Needed: 320 a year of the piece that keeps a crane carriage centred between the two side plates of its trolley. One sits on each side of the carriage's side tube, round the M20 bolt that joins them.

- The gap between the side tube and the trolley plate, or the 3 mm washer that lies on it at one rail, is 26.45 mm.
- The trolley plate has a 21 mm hole. Its folded edges come within 33 mm of the bolt's axis.
- The side tube's wall is only 3 mm thick. Behind it, a ring 31.75 mm outside and 21.75 mm inside supports it round the bolt.
- When the crane runs into its buffers, the piece is pressed endwise with up to 2 kN.
- Dry hall, some dust. It must slip over the bolt by hand.

This is a plain distance tube, so it is sawn from stock: S235, 31.75 mm outside with a 5 mm wall, cut to 26.45 mm, deburred and zinc-plated. Turning would add nothing, as both ends are simple flat faces.

The section is chosen to match the ring behind the side tube's wall. Force then passes straight through that 3 mm wall from ring to ring, and can't dent it. The bore of 21.75 mm slides freely over the M20 bolt, and the end bears on the trolley plate, or on its washer, all round the 21 mm hole. The outside radius of about 16 mm is far from the plate's folded edges.

The wall has 420 mm² of section, so the 2 kN buffer load gives only 5 MPa. The length is what matters: it sets how well the trolley is centred, so the saw's stop must be set with care and the ends cut square.

CAD program (build123d, mm):

```python
"""Carriage spacer."""

from collections import namedtuple
from build123d import *

Section = namedtuple("Section", "h w flange web root")  # an I-section
Hollow = namedtuple("Hollow", "w h wall r")  # a box tube
Pipe = namedtuple("Pipe", "d wall")
TROLLEY_GAP = 8
PIN_SPACER = Pipe(31.75, 5)
GIRDER = Section(125, 75, 10, 6, 5)
RUNG = Hollow(38.1, 76.2, 3, 5)
CARRIAGE_SPACER_L = GIRDER.w / 2 + TROLLEY_GAP - RUNG.w / 2
pipe = PIN_SPACER
length = CARRIAGE_SPACER_L

with BuildPart() as tube:
    with BuildSketch():
        Circle(pipe.d / 2)
        Circle(pipe.d / 2 - pipe.wall, mode=Mode.SUBTRACT)
    extrude(amount=length)

result = tube.part
```
